Design the support between a drone's two battery packs and the power board that hangs beneath them.

- The packs weigh 5.2 kg together and press down with about 160 N in a full-thrust climb without payload. They lie on a foam pad and are up to 207 mm long, centred on the datum (x aft).
- It rests on a 2 mm deck whose central window, 77 mm wide but 124 mm between x = -58 and 58, is open at the rear. The deck relies on this part to close that gap.
- M4 threads for it lie under the deck at (±107.6, ±44) and (121.6, ±44).
- With it in place, adhesive and, on the left (y = -44), a 3 mm pin go down through the deck at (±114.6, ±44), to fix the cross tubes that hold the legs.
- The power board hangs 6 mm below its underside on M3 points at (-28, ±14), (94, ±22) and (144, 0). The last takes the push of the battery plugs.
- Plugs along the board's edges, between x = -58 and 58 and outside y = ±33, must be reachable from above.
- It comes out upward with the power board for service, through a top ring 54 mm above the deck, whose opening is at most 228 mm long. 300 a year.

The job is a flat bridge with holes, so it is a 2 mm laser-cut blank of 6061-T6, anodised.

It is 104 mm wide at both ends, where six M4 screws clamp it to the deck. Four of them sit at the rear, two on each side of the window, and so tie the open end shut. All six lie at x = ±107.6 or beyond, so their heads clear even a 207 mm pack, by 0.3 mm when it is centred.

Between x = -61 and 61 the tray narrows to a 66 mm waist, which leaves the edge plugs bare. A tongue 22 mm wide runs back to x = 150 to back up the board where the battery plugs are pushed in.

Five 4.2 mm holes take self-clinching M3 standoffs, 8 mm long, flush with the top: 8 less the 2 mm sheet gives the 6 mm drop. Three windows save mass between the fixing points. Two 3.4 mm holes at (114.6, ±44) let the adhesive and the pin through; at the front the tray ends at x = -112.5, just clear of their way.

The part in CadQuery (millimetres):

```python
"""Battery tray. Carries the packs above and the distribution board below, and ties the deck's window shut. Six screws free it from above, and it tilts out through the top ring."""

import math
import cadquery as cq

M3_CLEAR = 3.4
M4_CLEAR = 4.5
SADDLE_Y = 44
SADDLE_TOP_X = 7
TRAY_T, TRAY = 2, [(-98, 37), (-112.5, 37), (-112.5, 52), (-61, 52), (-61, 33), (61, 33), (61, 52), (127.5, 52), (127.5, 11), (150, 11)]  # half outline; its waist bares the arms' plugs
TRAY_WINDOWS = [(-77, 0, 24, 54), (75, 0, 20, 54), (18, 0, 64, 40)]  # x, y, length, width
PDB_HOLES = [(-28, -14), (-28, 14), (94, -22), (94, 22), (144, 0)]  # the last one takes the push of the battery plugs
CLINCH_D = 4.2
LEG_LEAN = 5
LEG_TOE_IN = 6
LEG_FOOT = 42
LEG_BOW = (328, 66)
LEG_KNEE = (132, 18)
TEE_X = 143


def sin(degrees):
    return math.sin(math.radians(degrees))


def cos(degrees):
    return math.cos(math.radians(degrees))


def four(x, y):
    return [(x, y), (-x, y), (-x, -y), (x, -y)]


def both_sides(half):
    """A whole outline from its half on +y."""
    return [*half, *((x, -y) for x, y in reversed(half))]


LEG_RISE = LEG_FOOT * cos(LEG_TOE_IN) + LEG_BOW[0] * (sin(LEG_TOE_IN + LEG_BOW[1]) - sin(LEG_TOE_IN)) + LEG_KNEE[0] * (1 - cos(LEG_KNEE[1]))
CROSS_X = TEE_X - LEG_RISE * sin(LEG_LEAN)
TIE_SCREWS = [(CROSS_X + SADDLE_TOP_X, y) for y in (-SADDLE_Y, SADDLE_Y)]
TRAY_SCREWS = [*four(CROSS_X - SADDLE_TOP_X, SADDLE_Y), *TIE_SCREWS]
SADDLES = four(CROSS_X, SADDLE_Y)


tray = cq.Workplane("XY").polyline(both_sides(TRAY)).close().extrude(TRAY_T).edges("|Z").fillet(3)

for x, y, length, width in TRAY_WINDOWS:
    window = cq.Workplane("XY").box(length, width, 3 * TRAY_T).edges("|Z").fillet(6)
    tray = tray.cut(window.translate((x, y, 0)))

for spots, diameter in ((TRAY_SCREWS, M4_CLEAR), ([spot for spot in SADDLES if spot[0] > 0], M3_CLEAR), (PDB_HOLES, CLINCH_D)):
    tray = tray.cut(cq.Workplane("XY").pushPoints(spots).circle(diameter / 2).extrude(3 * TRAY_T, both=True))

result = tray
```
